A guide linkage needs a hinge without play between a fixed shelf and a small swinging rocker shaped like a V. This part is the hinge and one side of the V.

Datum: the hinge axis, with the rocker pointing forward.
- Fixed end: held flat between plates from 0.275 to 0.775 mm behind the axis.
- Rocker end: plates grip it from 0.275 mm ahead of the axis. All plates are 1.7 mm wide.
- The V's other side starts from a second axis 0.65 mm above and slopes down at 22°. The two sides must join at the tip.
- Motion: up to 46° down and 32° up from rest, at 330 Hz, with little resistance.
- Side load: 0.17 N, at a lever of up to 1.8 mm.
- Yearly need: 160.

A strip of polyimide film bends this far without wear. Its thickness follows from the worst bend: the 22° at which the V holds the flat strip at rest, and the upward swing of 32° on top. With 0.025 mm, 54° over the free 0.55 mm strains the surface by 0.0125 × 0.94 / 0.55 = 2.1%. A 0.05 mm film would reach 4.3%, beyond the 3% or so at which polyimide yields.

The width is 1.7 mm, as the plates. The side load then bends the strip in its own plane with about 25 MPa, which it carries easily.

The strip is laser-cut flat. It rises at 22° to mirror the other side of the V, then folds back through 136° at the tip and ends in a 0.15 mm lap for glue. The fold has a mean radius of 0.04 mm, far too tight for a moving joint, but it lies in the glued tip and never flexes. The hinge itself is neither creased nor set, as polyimide takes no lasting set from mild heat: it stays a flat spring, which the glued V holds at 22°.

The model, in CadQuery:

```python
"""Guide anchor film. The origin is the middle of the fixed end, x forward and y up; the hinge axis runs along z at x = 0.775, y = 0.
Below, the cage is what carries the shelf, and the drive film is the strip that forms the V's other side."""

import math
import cadquery as cq

LINK_WIDTH = 1.7
MIDDLE_PLATE = 0.5  # of the guides
FOLD_RADIUS, FOLD_LAP = 0.04, 0.15

film = 0.025
crank = 0.65  # from film to film
pivot = 0.55  # the film's free length at the cage
lean = 22  # of each flank


def ribbon(course, thickness):
    """The edge view of a bent strip. Its course, on the middle line from the origin along +x: (length, degrees turned) a stretch."""
    x, y, heading = 0, 0, 0
    stations = [(x, y, heading)]  # the ends and the middle of each stretch
    for length, turn in course:
        step = math.radians(turn) / 2
        chord = length * math.sin(step / 2) / step if turn else length / 2
        for _ in range(2):
            x += chord * math.cos(heading + step / 2)
            y += chord * math.sin(heading + step / 2)
            heading += step
            stations.append((x, y, heading))

    def side(off):
        return [(x - off * math.sin(a), y + off * math.cos(a)) for x, y, a in stations]

    upper, lower = side(thickness / 2), side(-thickness / 2)
    turns = [turn for _, turn in course]
    profile = cq.Workplane("XY").workplane(offset=-LINK_WIDTH / 2).moveTo(*upper[0])
    for points, bends in ((upper, turns), (lower[::-1], turns[::-1])):
        if points is not upper:
            profile = profile.lineTo(*points[0])
        for k, turn in enumerate(bends):
            middle, end = points[2 * k + 1], points[2 * k + 2]
            profile = profile.threePointArc(middle, end) if turn else profile.lineTo(*end)
    return profile.close()


def lead_in(length, angle):
    """How far before its axis a flexure that is bent by angle begins to curve."""
    return length * math.tan(math.radians(angle) / 2) / math.radians(angle)


def flank():
    """The length of a side of a V, from its flexure to the fold."""
    apex = math.radians(2 * lean)
    return (crank * math.cos(math.radians(lean)) - film - FOLD_RADIUS * (1 + math.cos(apex))) / math.sin(apex)


# From the cage through the rocker's flexure, on round the fold to the lap that is glued inside the drive film.
fold = 180 - 2 * lean
course = [
    (MIDDLE_PLATE, 0),
    (pivot, lean),
    (flank() - lead_in(pivot, lean), 0),
    (FOLD_RADIUS * math.radians(fold), fold),
    (FOLD_LAP, 0),
]

result = ribbon(course, film).extrude(LINK_WIDTH)
```
